Operators need somewhere to hang a pendant or a loop of lead on a moving handling arm. Please draw a hook for it.

It stands on a level steel shelf, 4 mm thick, beside the arm's second link. The shelf has two 5.5 mm holes, 18 mm apart along the link, and the hook's foot is centred on them. An elbow turns about an upright axis 62 mm further along the link, and whatever hangs on the hook must keep away from it. Above the shelf there is open space.

Allow for 3 kg hung on it and a tug of 50 N at its tip. People brush past it, so it must have no sharp edges. We make 20 a year.

A flat shape needs no bending or welding, so the hook is laser-cut from 20 mm aluminium plate, then tapped and tumbled to take off the edges.

The foot is 34 x 16 mm, with two M5 threads from below, 18 mm apart and 10 mm deep. From there the hook rises to a round knee, and an 84 mm arm leans 52° from upright, away from the elbow. A hung loop slides down toward the knee and stays off the turning joint. The arm widens from 18 mm at the knee to a 34 mm round head, which keeps the loop from slipping off and is kind to anyone who bumps into it.

The neck above the foot is the weakest place. A tug of 50 N at the head has a lever of up to 91 mm there. Counted as only 8 mm wide, without its fillets, the neck sees 4,550 / (20 x 8² / 6) = 21 MPa, which is little for 6061.

CAD program (OpenSCAD, mm):

```openscad
// Lead hook. Drawn flat: y is upright.

$fn = 96;
eps = 0.01;

PITCH = 0.8;  // M5
HOOK_T = 20;
HOOK_FOOT = [34, 16];
HOOK_SCREW_X = 9;
HOOK_KNEE = [-16, 30];
HOOK_KNEE_D = 18;
HOOK_L = 84;
HOOK_LEAN = 52;
HOOK_HEAD_D = 34;
HOOK_FILLET = 4.5;

function polar(radius, angle, centre = [0, 0]) =
    centre + radius * [cos(angle), sin(angle)];

function core_drill(d, pitch) = floor((d - pitch) * 10 + 0.5) / 10;

// Runs from the underside of the foot up into it.
module hole(d, depth) {
    rotate([-90, 0, 0])
        translate([0, 0, -eps])
            cylinder(d = d, h = depth + eps);
}

// A blind thread, drilled two pitches deeper.
module tapped(d, pitch, depth) {
    hole(d, depth);
    hole(core_drill(d, pitch), depth + 2 * pitch);
}

head = polar(HOOK_L, 90 + HOOK_LEAN, HOOK_KNEE);

module outline() {
    // Rounds the inner corners where the arm meets the foot.
    offset(r = -HOOK_FILLET) offset(delta = HOOK_FILLET)
        union() {
            hull() {
                translate(HOOK_KNEE) circle(d = HOOK_KNEE_D);
                translate(head) circle(d = HOOK_HEAD_D);
            }
            polygon([
                [-HOOK_FOOT[0] / 2, 0],
                [HOOK_FOOT[0] / 2, 0],
                [HOOK_FOOT[0] / 2, HOOK_FOOT[1]],
                [0, HOOK_FOOT[1]],
                HOOK_KNEE,
                [-HOOK_FOOT[0] / 2, HOOK_FOOT[1]]
            ]);
        }
}

difference() {
    linear_extrude(height = HOOK_T) outline();
    for (hand = [1, -1])
        translate([hand * HOOK_SCREW_X, 0, HOOK_T / 2])
            tapped(5, PITCH, 10);
}
```
